An underwater tool carries a reel of 24 mm twin hydraulic hose, and I need the barrel on which the hose is wound.

The reel's axis is the datum, and it lies level. Two aluminium flanges, 380 mm across and 12 mm thick, close the barrel's ends, with their inner faces 600 mm apart. Both have four 28 mm holes, evenly spaced and centred 72 mm from the axis, through which small hoses pass along the barrel's inside. The big hose's inner end leaves through a slot in a flange that starts 103 mm from the axis, and this must stay open.

35 m of hose must run out, with three turns left on. Under pull its centre may not be bent tighter than 100 mm. The drive can stall with 1.3 kN in the hose. The reel hangs in seawater and must not hold air. We build twelve a year.

The flanges' openings leave a narrow band for the barrel: the small hoses need 86 mm inside, and the slot allows 103 mm outside. A stock 6061-T6 tube of 200 mm with a 5 mm wall fits, with radii of 95 and 100 mm. It is sawn to 600 mm and welded to both flanges.

The hose's centre then bends at 112 mm. Each layer takes 24 turns, so two layers hold 24 × π × (0.224 + 0.272) = 37.4 m. That is 35 m and three dead turns, with almost nothing over.

The hose squeezes the tube. At 1.3 kN, one layer presses with 1,300 / (100 × 24) = 0.54 MPa and two with 1.1, which makes 22 MPa round the wall. Thinner would do for strength, but 5 mm welds easily to a 12 mm flange.

The tube floods through the flanges, but they alone would leave air in it. The flanges' holes reach 86 mm above the axis at best, and only 65 mm when the reel stops with them at 45 degrees, so a pocket 9 to 30 mm deep would stay under the top of the 95 mm bore, up to 1.7 litres. The tube therefore has twelve 10 mm holes of its own, evenly spaced round the middle of its length, with their outer edges rounded to 1 mm for the hose. A round hose that lies right across a hole still stands about 1 mm off its sides, so the air gets past. What little then stays between two holes, at most 2 mm deep or 0.03 litres, leaves as the reel turns. Three times 22 MPa at the holes' edges is still little for 6061-T6 away from the welds.

CAD program (build123d, mm):

```python
"""Reel core."""

from build123d import *

CENTRE = [(0, 0)]
REEL_CORE = 200
REEL_WIDE = 600
VENT_D, VENT_EDGE_R = 10, 1  # air leaves through these holes, whose outer edges are rounded for the hose
AHEAD = Plane.YZ


def disc(d, z0, z1, at=CENTRE, on=Plane.XY, mode=Mode.ADD):
    """Round bosses from z0 to z1 along the normal of a plane."""
    with BuildSketch(on.offset(z0)) as circles:
        with Locations(*at):
            Circle(d / 2)
    extrude(circles.sketch, z1 - z0, dir=on.z_dir, mode=mode)


def holes(d, z0, z1, at=CENTRE, on=Plane.XY):
    disc(d, z0, z1, at, on, Mode.SUBTRACT)


with BuildPart() as core:
    disc(REEL_CORE, -REEL_WIDE / 2, REEL_WIDE / 2, on=AHEAD)
    holes(REEL_CORE - 10, -REEL_WIDE / 2, REEL_WIDE / 2, on=AHEAD)
    for angle in range(15, 180, 30):  # each goes through both walls, which makes twelve
        holes(VENT_D, -REEL_CORE, REEL_CORE, on=Plane.XY.rotated((angle, 0, 0)))
    fillet([e for e in core.edges() if e.length < 100 and e.center().length > REEL_CORE / 2 - 1], VENT_EDGE_R)

result = core.part
```
